Behind a swing-out plastic hood there is an open gap to the machine's steel rear panel. A fixed trim piece should close it, one on each side of the machine, 120 a year.

Datum: the hood's outer side face and the panel's rear face.
- The hood ends 21 mm ahead of the panel's rear face. A 3 mm seam should remain, as elsewhere on the covers.
- At this end the hood's side isn't flat all the way up: a hollow 370 mm high lies 2 mm inside its outer face, and the top 50 mm lie 6 mm inside it.
- The panel's own side lies 12 mm inside the hood's face, and its corner is rounded to 15 mm.
- Two M6 threads in the panel, 34 mm in from the hood's face and 527 mm apart in height, the upper one 41 mm under the roof plate.
- Between the roof plate above and the next trim piece below there is 611 mm.
- The hood swings outward and forward, away from this piece.
- No load but knocks from hands, tools and rubble.
- The same piece should fit left and right.

An angle strip does the job: one leg lies on the panel, the other continues the hood's side. It is laser-cut from 2 mm S355 and bent once. Steel stands knocks at an exposed corner, and at this thickness the strip is still light.

The side leg lies flush with the hood's outer face and ends 18 mm ahead of the panel's rear face, which leaves the 3 mm seam. Beside the hood's hollow it stands 2 mm proud, and along the top 50 mm it stands 6 mm proud. Its front edge is exposed there, and its top end stands 6 mm out past the roof plate's side. Left square from the laser, both would cut hands, so the sheet's outline is rounded to 0.5 mm on both faces before bending and painting. The rear leg reaches 45 mm in from that face, past the panel's rounded corner and onto its flat, where the screws sit.

The strip is 607 mm high, 4 mm less than the room. Its two 6.6 mm holes lie 40 mm from the ends, at equal distances from the middle. So the piece is symmetrical about its mid-height, and turned upside down it fits the other side.

CAD program (CadQuery, mm):

```python
"""Hood corner."""

import cadquery as cq

CLEAR = {3: 3.2, 4: 4.5, 6: 6.6, 8: 9, 10: 11, 12: 13.5, 16: 17.5, 20: 22, 22: 22.5}
BEND = 1.5
BODY_REAR = 727
BODY_TOP = 1444
BODY_X = 390
SKIRT_CREASE = 604
SEAM = 3
STEP_Z = 836
COVER_REAR, CORNER_T, CORNER_IN_X, CORNER_SCREW_X, CORNER_SCREW_END = 706, 2, 345, 356, 40
CORNER_EDGE_R = 0.5  # round the sheet's outline, on both faces: hands can reach it
CORNERS = {"Hood corner": (STEP_Z, BODY_TOP - 1), "Skirt corner": (SKIRT_CREASE, STEP_Z - SEAM)}  # bottom and top


def corner_piece(low, high):
    """About the middle of its height. The hood's outer face is at x = 390, the panel's rear face at y = 727, with y to the rear."""
    back, height = BODY_REAR + CORNER_T, high - low
    inner = BEND * CORNER_T
    outer = inner + CORNER_T
    part = (
        cq.Workplane("XY")
        .moveTo(BODY_X, COVER_REAR + SEAM)
        .lineTo(BODY_X, back - outer)
        .tangentArcPoint((BODY_X - outer, back), relative=False)
        .lineTo(CORNER_IN_X, back)
        .lineTo(CORNER_IN_X, BODY_REAR)
        .lineTo(BODY_X - outer, BODY_REAR)
        .tangentArcPoint((BODY_X - CORNER_T, back - outer), relative=False)
        .lineTo(BODY_X - CORNER_T, COVER_REAR + SEAM)
        .close()
        .extrude(height / 2, both=True)
        .faces("<Z or >Z or <X or <Y")  # the cut faces
        .edges()
        .fillet(CORNER_EDGE_R)
    )
    screws = (
        cq.Workplane("XZ")
        .pushPoints([(CORNER_SCREW_X, way * (height / 2 - CORNER_SCREW_END)) for way in (-1, 1)])
        .circle(CLEAR[6] / 2)
        .extrude(-2 * back)
    )
    return part.cut(screws)


result = corner_piece(*CORNERS["Hood corner"])
```
